In an underwater gripper's drive, a roller nut sits inside a rotating sleeve. This part holds it there and carries the magnet ring that tells the motor's angle. Datum: the sleeve's rear end, with a bearing's inner ring level with it.

The part has to:
- clamp the nut, whose rear face lies 6 mm inside the sleeve; the sleeve is threaded M21 × 1 down to it;
- centre a magnet ring, 23 × 30 × 1.5 mm, with its rear face 2.7 mm behind the datum;
- let an 8 mm screw slide through;
- serve as end stop for a 3 mm cross pin, 12 mm long, in the screw's tail, which approaches from behind and does not turn with the sleeve;
- turn clear of the fixed guard tube round that tail, whose 18 mm collar ends 2 mm behind the datum;
- bear 2950 N along the axis, in the dry;
- go in and out from the rear.

One per arm, 120 a year.

The clamping force must reach the nut and nothing else. The plug's nose therefore lands on the nut, while its 27 mm flange stops 0.2 mm short of the sleeve and bearing. The thread is engaged over 4.5 mm; 2950 N give about 20 MPa in shear on half of its cylinder.

Behind the flange a spigot of 22.98 mm, 1.5 mm long, centres the magnet ring, which is bonded against the flange.

The spigot is bored out to 20 mm, so the 12 mm cross pin passes inside it and lands on the solid face. The guard's collar reaches 0.7 mm into the same bore, with 1 mm free all round and 0.8 mm to the solid face. Two 2 mm holes on a 14 mm circle take a pin spanner and begin where the pin's contact ends. The screw has an 8.5 mm bore.

Turned from 7075-T6 bar, the plug is light, strong enough for the fine thread and, unlike steel, does not disturb the magnets beside it.

The part in CadQuery (millimetres):

```python
"""Nut plug. The datum, the sleeve's rear end, lies at z = 70, and z runs forward into the sleeve."""

import cadquery as cq

CHAMFER = 0.4
BOND = 0.02
RELIEF = 1.7
RELIEF_DEPTH = 0.8
MOTOR_RING = (23, 30, 1.5)
JAW_WEB = (104, 108)
THRUST = (25, 37, 7)
THRUST_AT = (70, 97)
JAW_NUT = (19, 26)
PLUG_THREAD = 21
SCREW_D = 8

NUT_AT = JAW_WEB[0] - 2 - JAW_NUT[1]
PLUG_BACK = THRUST_AT[0] - 1.2
JAW_RING_AT = PLUG_BACK - MOTOR_RING[2]


def nut_plug():
    """Clamps the roller nut in the sleeve. A spigot on its back centres the encoder's ring."""
    spigot = (MOTOR_RING[0] - BOND) / 2
    recess = (MOTOR_RING[0] - 3) / 2
    flange = (THRUST[0] + 2) / 2
    flange_end = THRUST_AT[0] - 0.2
    flange_chamfer = (flange_end - PLUG_BACK) / 3
    thread = PLUG_THREAD / 2
    relief = thread - RELIEF_DEPTH
    bore = (SCREW_D + 0.5) / 2

    outside = [
        (spigot - CHAMFER, JAW_RING_AT),
        (spigot, JAW_RING_AT + CHAMFER),
        (spigot, PLUG_BACK),
        (flange - flange_chamfer, PLUG_BACK),
        (flange, PLUG_BACK + flange_chamfer),
        (flange, flange_end - flange_chamfer),
        (flange - flange_chamfer, flange_end),
        (relief, flange_end),
        (relief, flange_end + RELIEF),
        (thread, flange_end + RELIEF),
        (thread, NUT_AT - CHAMFER),
        (thread - CHAMFER, NUT_AT),
    ]
    inside = [
        (bore + CHAMFER, NUT_AT),
        (bore, NUT_AT - CHAMFER),
        (bore, PLUG_BACK + CHAMFER),
        (bore + CHAMFER, PLUG_BACK),
        (recess, PLUG_BACK),
        (recess, JAW_RING_AT + CHAMFER),
        (recess + CHAMFER, JAW_RING_AT),
    ]
    return cq.Workplane("XZ").polyline(outside + inside).close().revolve(360, (0, 0, 0), (0, 1, 0))


# for the pin spanner
pin_holes = (
    cq.Workplane("XY", origin=(0, 0, PLUG_BACK))
    .pushPoints([(7, 0), (-7, 0)])
    .circle(1)
    .extrude(NUT_AT - PLUG_BACK)
)

result = nut_plug().cut(pin_holes)
```
